Design the hook that holds a pancake press shut. Datum: its pivot, a 2 mm pin in the lid; y rearward, z up, in mm, lid closed.

The base has a ledge with its front face at y 0.6 and its underside at z -15.8. The lid must be able to rise 0.8 before the hook bears. Room: a pocket 23.6 wide, floor z -22, front wall y -8.9; under the ledge 20 wide, back to y 2.9. The cheeks that hold the pin are 26 apart. Behind the pivot, from y 3 rearward, the hot upper plate's flat back lies at z -3.5.

A spring, 5 across with 0.6 wire, lies along y at z 7, with its far end at y 14.4. At a length of 14 it pushes forward with 6.7 N. Two button legs, 3.5 wide, press down at x ±6.5, y 7.75 from z 2.6, by 2.2.

Shutting the lid must engage it without the button. Carrying the press pulls with up to 20 N. It works beside a 190 °C plate, in steam; 60,000 a year.

The hook's top is square and lies at z -16.6, 0.8 mm under the ledge. It reaches 1.9 mm beneath it. A ramp below the hook rides over the ledge when the lid is shut.

A pull acts about 1.55 mm behind the pivot and tries to swing the hook out. The spring resists with 6.7 × 7 = 47 N·mm, enough for 30 N without counting friction, against the 20 N asked. With the load at the hook's very tip it is 19 N, and friction on the ledge must cover the rest.

Two arms run back 10 mm under the button's legs. A 2.2 mm press turns the latch by about 16°, and the hook clears the ledge by nearly 3 mm. There the tips of the arms meet the upper plate's back, which stops the press.

PPS-GF40 stands the heat and steam. The piece is injection-moulded flat, with a 2.4 mm tongue that tapers from 22.6 to 18 mm to find the pocket. Two core pins meet in the hub to form its 2.2 mm bore. A short peg on the finger centres the spring.

The model, in FreeCAD:

```python
"""Latch."""

import math

import FreeCAD as App
import Part
from FreeCAD import Vector

CATCH_Z = 47.2
PIVOT_Z = 63
TONGUE_W, TIP_W, TONGUE_L, TONGUE_Y = 22.6, 18, 20, (-2, 0.4)
HOOK, LID_RISE = 2.1, 0.8
HUB_R = 2.6
HUB_L = 25.2
HUB_BORE = 2.2
FINGER_H = 9.2
ARM_X = 6.5
ARM_W = 4
ARM_L = 10
SPRING_Z = 7
SPRING_D = 5
SPRING_WIRE = 0.6


def tan(degrees):
    return math.tan(math.radians(degrees))


def post(d, z0, z1, draft=1):
    """A round boss or core pin, d across at z1, that thickens toward its root at z0."""
    root = d / 2 + abs(z1 - z0) * tan(draft)
    return Part.makeCone(root, d / 2, abs(z1 - z0), Vector(0, 0, z0), Vector(0, 0, z1 - z0))


def prism(points, direction):
    """The closed outline through points, extruded along direction."""
    return Part.Face(Part.makePolygon(points + points[:1])).extrude(direction)


front, back = TONGUE_Y
catch = CATCH_Z - LID_RISE - PIVOT_Z

# tapered tongue, and the finger that the spring presses
side = [
    (TIP_W / 2, -TONGUE_L),
    (TONGUE_W / 2, -HUB_R),
    (TONGUE_W / 2, HUB_R),
    (SPRING_D / 2 + 2, HUB_R),
    (SPRING_D / 2 + 0.5, FINGER_H),
]
outline = side + [(-x, z) for x, z in reversed(side)]
tongue = prism([Vector(x, back, z) for x, z in outline], Vector(0, front - back, 0))
tip = Vector(0, front, -TONGUE_L)
tip_edges = [e for e in tongue.Edges if e.CenterOfMass.distanceToPoint(tip) < 1e-4]
tongue = tongue.makeChamfer(0.8, tip_edges)

# hook with its lead-in
hook_w = TIP_W - 1
profile = [(back, catch), (back, -TONGUE_L), (back + HOOK, catch - 0.5), (back + HOOK, catch)]
hook = prism([Vector(-hook_w / 2, y, z) for y, z in profile], Vector(hook_w, 0, 0))

# the hub's seam is turned to +Y, clear of the tongue's flat shoulders
hub_end = Vector(-HUB_L / 2, 0, 0)
hub = Part.makeCylinder(HUB_R, HUB_L, hub_end, Vector(1, 0, 0)).rotated(
    Vector(0, 0, 0), Vector(1, 0, 0), -90
)

arms = []
inset = ARM_L * tan(0.6)
for x in (-ARM_X, ARM_X):
    x0, x1 = x - (ARM_W + 0.5) / 2, x + (ARM_W + 0.5) / 2
    z0, z1 = HUB_R - 3.4, HUB_R
    arms.append(
        Part.makeWedge(
            x0, 0, z0, z0 + inset, x0 + inset,
            x1, ARM_L, z1, z1 - inset, x1 - inset,
        )
    )

spring_post = (
    post(SPRING_D - 2 * SPRING_WIRE - 0.8, 0, 2.5, 5)
    .rotated(Vector(0, 0, 0), Vector(1, 0, 0), -90)
    .translated(Vector(0, back, SPRING_Z))
)
bore = Part.makeCylinder(HUB_BORE / 2, HUB_L, hub_end, Vector(1, 0, 0))

result = tongue
for shape in [hook, hub] + arms + [spring_post]:
    result = result.fuse(shape).removeSplitter()
result = result.cut(bore).removeSplitter()

Part.show(result)
```
